We need the pads on which a heavy robot's foot stands on its welded pedestal, one at each corner, 800 a year. Measure from the robot's upright axis. The foot is 860 mm square. At each corner three M20 screws of class 12.9 come down at (390, 250), (345, 345) and (250, 390) mm, and reach 38 mm below the foot. Underneath is a 15 mm steel deck with a 460 mm round opening on the axis; stay clear of that opening.

With the arm stretched out, one corner sees about 45 kN, up or down. The deck will be warped by welding, yet all four corners must end in one level plane. Indoors, dry.

The screws need real thread depth and the foot needs a flat face; a warped 15 mm deck offers neither. So each corner gets its own 330 mm square pad of S235, flame-cut and welded to the deck. It starts as 45 mm plate, and all four pads are faced to one plane in one setting after welding, which removes the warp. The thinnest spot is left at 40 mm and the rest thicker, because the screws reach 38 mm down and must not meet the deck.

The M20 threads go right through. Over 38 mm they strip at about 390 kN, while the screw yields at 245 mm² x 1,080 MPa = 265 kN, so the screw gives first. The 45 kN load is small beside either.

The pad runs from 170 to 500 mm from the axis both ways. Its rounded inner corner stays about 20 mm outside the deck's opening, and its outer edges stand 70 mm beyond the foot. Separate pads also leave far less to mill than one plate a metre square.

The part in build123d (millimetres):

```python
"""Robot seat."""

import math
from collections import namedtuple
from functools import cache
from build123d import *

Z = Vector(0, 0, 1)
stock = 4
PITCH = {3: 0.5, 4: 0.7, 5: 0.8, 6: 1, 8: 1.25, 10: 1.5, 12: 1.75, 16: 2, 20: 2.5, 24: 3}
pocket_corner = 10
seat_t = 40
seat_w = 1000
seat_pad = 330


def up(z):
    return Pos(0, 0, z)


def spin(angle):
    return Rot(0, 0, angle)


def on(place, pattern):
    return [place * p for p in pattern]


def outline(corners):
    """A face through corners (x, y) or (x, y, radius)."""
    area = sum(a[0] * b[1] - b[0] * a[1] for a, b in zip(corners, corners[1:] + corners[:1]))
    face = Face(Wire.make_polygon([c[:2] for c in (corners if area > 0 else corners[::-1])]))
    for x, y, radius in (c for c in corners if len(c) == 3):
        face = face.fillet_2d(radius, [face.vertices().sort_by_distance((x, y, 0))[0]])
    return face


def oblong(x0, x1, y0, y1, radius=0):
    return outline([(x, y, radius) if radius else (x, y) for x, y in ((x0, y0), (x1, y0), (x1, y1), (x0, y1))])


def square(w, h, radius=0):
    return oblong(-w / 2, w / 2, -h / 2, h / 2, radius)


def half_section(corners):
    """The sketch of a round piece, from corners (radius, z)."""
    return Plane.XZ * outline(corners)


def rod(d, z0, z1, place=Pos()):
    return place * up(z0) * Solid.make_cylinder(d / 2, z1 - z0)


def prism(face, z0, z1, place=Pos(), taper=0):
    solid = Solid.extrude_taper(face, Z * (z1 - z0), taper) if taper else Solid.extrude(face, Z * (z1 - z0))
    return place * up(z0) * solid


Cut = namedtuple("Cut", "kind place d depth cored lead pitch length", defaults=(0, 0, 0, 0))


def taps(places, d, depth, pitch=0):
    return [Cut("tap", p, d, depth, pitch=pitch or PITCH[d]) for p in places]


def flat(place, d, high=0):
    """A joint face: the stock is taken off within a circle d, or an oblong d by high."""
    return [Cut("flat", place, d, high)]


@cache
def cutter(kind, d, depth, lead, pitch, length):
    r, over, point = d / 2, stock + 2, math.tan(math.radians(20)) * (d < 26)
    if kind == "keyseat":
        with BuildSketch() as slot:
            SlotOverall(length, d)
        return prism(slot.face(), -depth, 1)
    if kind == "pocket":
        return prism(square(length, d, pocket_corner), -depth, over)
    if kind == "back":
        return rod(d, -depth - over, -depth)
    if kind == "groove":
        return rod(d, -depth, 0)
    if kind == "flat" and depth:
        return prism(square(d, depth), 0, over)
    if kind == "spigot":
        corners = [(r, 0), (r + 70, 0), (r + 70, depth + over), (r - 1, depth + over), (r - 1, depth), (r, depth - 1)]
    elif kind == "tap":
        core, drilled = r - pitch / 2, depth + 2 * pitch
        corners = [(0, 0.5), (r, 0.5), (r, -depth), (core, -depth), (core, -drilled), (0, -drilled - point * core)]
    elif kind == "ream":
        corners = [(0, 0.5), (r, 0.5), (r, -depth), (r - 0.1, -depth), (r - 0.1, -depth - 1), (0, -depth - 1 - point * r)]
    elif kind == "hole":
        corners = [(0, 0.5), (r, 0.5), (r, -depth - 0.5), (0, -depth - 0.5)]
    else:
        corners = [(0, over), (r + lead, over), *([(r + lead, 0), (r, -lead)] if lead else []), (r, -depth), (0, -depth)]
    return Solid.revolve(half_section(corners), 360, Axis.Z)


def machine(cuts):
    """Takes the features out of the part that is being built."""
    for kind in dict.fromkeys(c.kind for c in cuts):
        add([c.place * cutter(c.kind, c.d, c.depth, c.lead, c.pitch, c.length) for c in cuts if c.kind == kind], mode=Mode.SUBTRACT)


corner_bolts = [Pos(390, 250), Pos(250, 390), Pos(345, 345)]
foot_bolts = [spin(a) * p for a in (0, 90, 180, 270) for p in corner_bolts]
Plate = namedtuple("Plate", "shape t windows cuts", defaults=([], []))
robot_seat = Plate(oblong(seat_w / 2 - seat_pad, seat_w / 2, seat_w / 2 - seat_pad, seat_w / 2, 30), seat_t, [],
                   flat(Pos((seat_w - seat_pad) / 2, (seat_w - seat_pad) / 2, seat_t), 480) + taps(on(up(seat_t), foot_bolts[:3]), 20, seat_t + 5))
piece = robot_seat

with BuildPart() as part:
    with BuildSketch():
        add(piece.shape)
        if piece.windows:
            add(piece.windows, mode=Mode.SUBTRACT)
    extrude(amount=piece.t)
    machine(piece.cuts)

result = part.part
```
